- Holds the upright of a wall rack off the wall and spreads its pressure. Two a rack, 6,000 a year.
- Datum: wall face, and the middle of the upright's fixing holes.
- Upright: 19 mm round chromed tube with a 2 mm wall, vertical, axis 22 mm from the wall. It is straight from 105 mm below the datum to 98 mm above.
- Wall screws: 5 mm, through the upright at 73 mm above and below the datum.
- A 6 mm hole in the back of the upright, at the datum, is free for locating.
- The part must stay on the upright, holes in line, while the rack is lifted to the wall.
- Load: screw clamping, plus up to about 375 N pressed against the wall near the lower end.
- It must not mark paint or wallpaper. Black.

To spread 375 N without marking the wall, I make the part nearly as long as the straight upright: 190 mm, and 24 mm wide at the wall. It is moulded in polypropylene. The front is a trough of 9.5 mm radius that beds the tube, and the flanks slope 7 degrees.

A solid block this thick would sink as it cools, so it is cored from the wall side to 2 mm walls. Six ribs of 1.2 mm, 29.2 mm apart, carry the pressure from trough to wall. The outer two run through 10 mm bosses round the screw holes, where the clamping force passes.

A hollow peg, 6.1 mm across and 4.5 mm high, presses into the upright's 6 mm hole. It holds the part in line until the wall screws take over, and carries no rack load. Creep under steady clamping, and marks from the rim and ribs on the wall, remain to be tested.

The model, in CadQuery:

```python
"""Spacer. The wall is z = 0; the upright lies along y in the cradle. A peg keeps the holes in line until the wall screws clamp it."""

import cadquery as cq

TUBE_D = 19
TUBE_R = TUBE_D / 2
DRAFT, ROOT_R = 1, 0.5  # draft and inside corners of the mouldings
GRIP = 0.1  # by which plastic seats are tight, on the diameter
WALL_HOLE_D, WALL_HOLE_PITCH = 6, 146  # for 5 mm wall screws, which the buyer chooses
SPACER_L, SPACER_W, SPACER_H, SPACER_SLOPE = 190, 24, 18, 7
STAND_OFF = 22  # from the wall to the upright's axis
SPACER_WALL, RIBS, RIB_T, BOSS_D = 2, 6, 1.2, 10
RIB_PITCH = WALL_HOLE_PITCH / (RIBS - 1)
PEG_D, PEG_H, PEG_WALL = 6, 4.5, 0.8  # in a hole in the upright's back


def spacer_block(inset):
    """The spacer's outside, or with an inset its hollow."""
    section = (
        cq.Sketch()
        .push([(0, SPACER_H / 2)])
        .trapezoid(SPACER_W - 2 * inset, SPACER_H, 90 - SPACER_SLOPE)
        .reset()
        .push([(0, STAND_OFF)])
        .circle(TUBE_R + inset, mode="s")
        .reset()
        .vertices(">Y")
        .fillet(0.8 if inset else 0.5)
        .reset()
    )
    side = (
        cq.Sketch()
        .push([(0, STAND_OFF / 2)])
        .trapezoid(SPACER_L - 2 * inset, STAND_OFF, 90 - DRAFT)
        .reset()
    )
    ends = cq.Workplane("YZ").placeSketch(side).extrude(SPACER_W, both=True)
    return cq.Workplane("XZ").placeSketch(section).extrude(SPACER_L, both=True).intersect(ends)


outside, inside = spacer_block(0), spacer_block(SPACER_WALL)
holes, bed_z = [(0, side * WALL_HOLE_PITCH / 2) for side in (-1, 1)], STAND_OFF - TUBE_R

rib_section = cq.Sketch().rarray(RIB_PITCH, 1, RIBS, 1).trapezoid(RIB_T, SPACER_H, 90 + DRAFT).reset()
ribs = (
    cq.Workplane("YZ", origin=(0, 0, SPACER_H / 2))
    .placeSketch(rib_section)
    .extrude(SPACER_W, both=True)
)
bosses = cq.Workplane("XY").pushPoints(holes).circle(BOSS_D / 2).extrude(SPACER_H, taper=-DRAFT)
hollow = (
    inside.cut(ribs)
    .cut(bosses)
    .edges("not |Y")
    .filter(lambda edge: edge.Center().z > 1)
    .fillet(ROOT_R)
)

peg = (
    cq.Workplane("XY", origin=(0, 0, bed_z))
    .cylinder(2 * PEG_H, (PEG_D + GRIP) / 2)
    .edges(">Z")
    .chamfer(PEG_WALL / 2)
)
screw_holes = cq.Workplane("XY").pushPoints(holes).circle(WALL_HOLE_D / 2).extrude(SPACER_H, taper=0.6)
peg_bore = cq.Workplane("XY").circle(PEG_D / 2 - PEG_WALL).extrude(SPACER_H, taper=0.6)
spacer = outside.union(peg).cut(hollow).cut(screw_holes).cut(peg_bore)

result = spacer
```
